The left rear wheel needs its shaft, from the differential out to the hub. Positions are from the tractor's middle plane, positive to the left.

- Sun gear with a 13.2 mm square socket, from -110.9 to -94.1.
- Differential cheek: 17 mm bore from -94 to -80, then 18 mm as far as -58.
- Seal for a 20 mm shaft, from -56.2 to -49.2, lip at -54.2.
- Axle housing with a 25 mm bore up to 186.5.
- Sealed bearing 20 × 42 × 12, from 188.5 to 200.5.
- Wheel hub, 20 mm bore with a 6 mm keyway, from 200.5 to 249; then a 6 mm washer and an M12 lock nut 14.4 mm high.

The shaft must go in and out from the left with housing and seal in place. It carries 54 N m at peak and 400 N at the tyre's centre, 246 out. Outdoor use, 200 a year.

Fitting it from outside decides the steps: nothing may exceed the housing's 25 mm bore, and the inner end must pass the seal without scraping its lip. I turn it from 24 mm 42CrMo4, 382 mm long.

The inner end is 16.95 mm, runs in the cheek and slips through the lip. A 3 mm cone then spreads the lip on to its 20 mm land. A 13 mm square, 17.5 mm long, drives the sun; at 54 N m it sees about 120 N/mm² in shear, the highest on the shaft.

The long middle stays at 24 mm, and its outer end is the shoulder for the bearing. The wheel's 400 N acts 51.5 mm outside the bearing's centre: 21 N m on 20 mm, or 26 N/mm², which leaves plenty for kerbs.

Under the hub the shaft is 19.96 mm, so the hub comes off again. It has a keyway 6 wide, 32 long and 3.5 deep. A relief groove and the M12 thread finish it at 272 mm.

CAD program (FreeCAD, mm):

```python
"""Long half shaft."""

import FreeCAD as App
import Part
from FreeCAD import Vector

BEARINGS = {6001: (12, 28, 8, 17.1), 6004: (20, 42, 12, 27), 6005: (25, 47, 12, 32), 6202: (15, 35, 11, 21.4)}
SLIP = 0.04
SPLIT_Y = 104
CASE_DEPTH = 34
CASE_BOSS = 24
SEAL_D = 20
DIFF_Y = 111
SQUARE = 13
SHAFT_BAR, SHAFT_D, SHAFT_IN_D, SHAFT_THREAD, SHAFT_END, RELIEF_D, RELIEF_W = 24, 20, 17, 12, 272, 9.4, 3
AXLE_BEARING_Y = 188.5
HUB_END = 249
KEY_Y = 227
PILOT_L = 3
KEYS = {"wheel": (6, 32, 3.5, 2.8), "layshaft": (5, 12, 3, 2.3)}  # DIN 6885: width, length, depth in shaft and hub


def steps(*rows, edge=0.5):
    """Half the section of a solid turned piece from rows (diameter, from, to), with both ends chamfered."""
    points = [p for d, a, b in rows for p in ((d / 2, a), (d / 2, b))]
    (r0, z0), (r1, z1) = points[0], points[-1]
    ends = [(r0 - edge, z0), (r0, z0 + edge), *points[1:-1], (r1, z1 - edge), (r1 - edge, z1)] if edge else points
    outline = [(0, z0), *ends, (0, z1), (0, z0)]
    return Part.Face(Part.makePolygon([Vector(x, 0, z) for x, z in outline]))


def shaft_keyway(key, d, z):
    width, length, depth, _ = KEYS[key]
    x, r, h = d / 2 - depth, width / 2, (length - width) / 2
    slot = Part.Wire([
        Part.LineSegment(Vector(x, r, z - h), Vector(x, r, z + h)).toShape(),
        Part.Arc(Vector(x, r, z + h), Vector(x, 0, z + h + r), Vector(x, -r, z + h)).toShape(),
        Part.LineSegment(Vector(x, -r, z + h), Vector(x, -r, z - h)).toShape(),
        Part.Arc(Vector(x, -r, z - h), Vector(x, 0, z - h - r), Vector(x, r, z - h)).toShape(),
    ])
    return Part.Face(slot).extrude(Vector(depth + 1, 0, 0))


CAGE_JOURNAL_L = BEARINGS[6005][2]
SQUARE_L, SHAFT_GAP, THREAD_Y = 17.5, 1, HUB_END - 1
BEARING_OUT = AXLE_BEARING_Y + BEARINGS[6004][2]
SHAFT_JOURNAL, SEAL_CONE = SHAFT_IN_D - 0.05, 3  # the cone leads the seal's lip on to its land, to DIN 3760


def half_shaft_ends(side):
    """Along its own z, which is the distance out from the tractor's middle: its inner end, and where the seal's land starts and ends."""
    floor = side * SPLIT_Y + CASE_DEPTH
    return side * DIFF_Y + SHAFT_GAP, floor + CAGE_JOURNAL_L + SEAL_CONE, floor + CASE_BOSS + PILOT_L + 1


side = -1

inner, land, collar = half_shaft_ends(side)
section = steps((SHAFT_JOURNAL, inner, land - SEAL_CONE), (SEAL_D, land, collar), (SHAFT_BAR, collar, AXLE_BEARING_Y), (SHAFT_D, AXLE_BEARING_Y, BEARING_OUT), (SHAFT_D - SLIP, BEARING_OUT + 2, THREAD_Y),
                (RELIEF_D, THREAD_Y, THREAD_Y + RELIEF_W), (SHAFT_THREAD, THREAD_Y + RELIEF_W, SHAFT_END), edge=0.4)
shaft = section.revolve(Vector(0, 0, 0), Vector(0, 0, 1), 360)

around = Part.makeCylinder(SHAFT_BAR / 2, SQUARE_L, Vector(0, 0, inner))
square = Part.makeBox(SQUARE, SQUARE, SQUARE_L + 2, Vector(-SQUARE / 2, -SQUARE / 2, inner - 1))
shaft = shaft.cut(around.cut(square))
shaft = shaft.cut(shaft_keyway("wheel", SHAFT_D, KEY_Y))

result = shaft
Part.show(result)
```
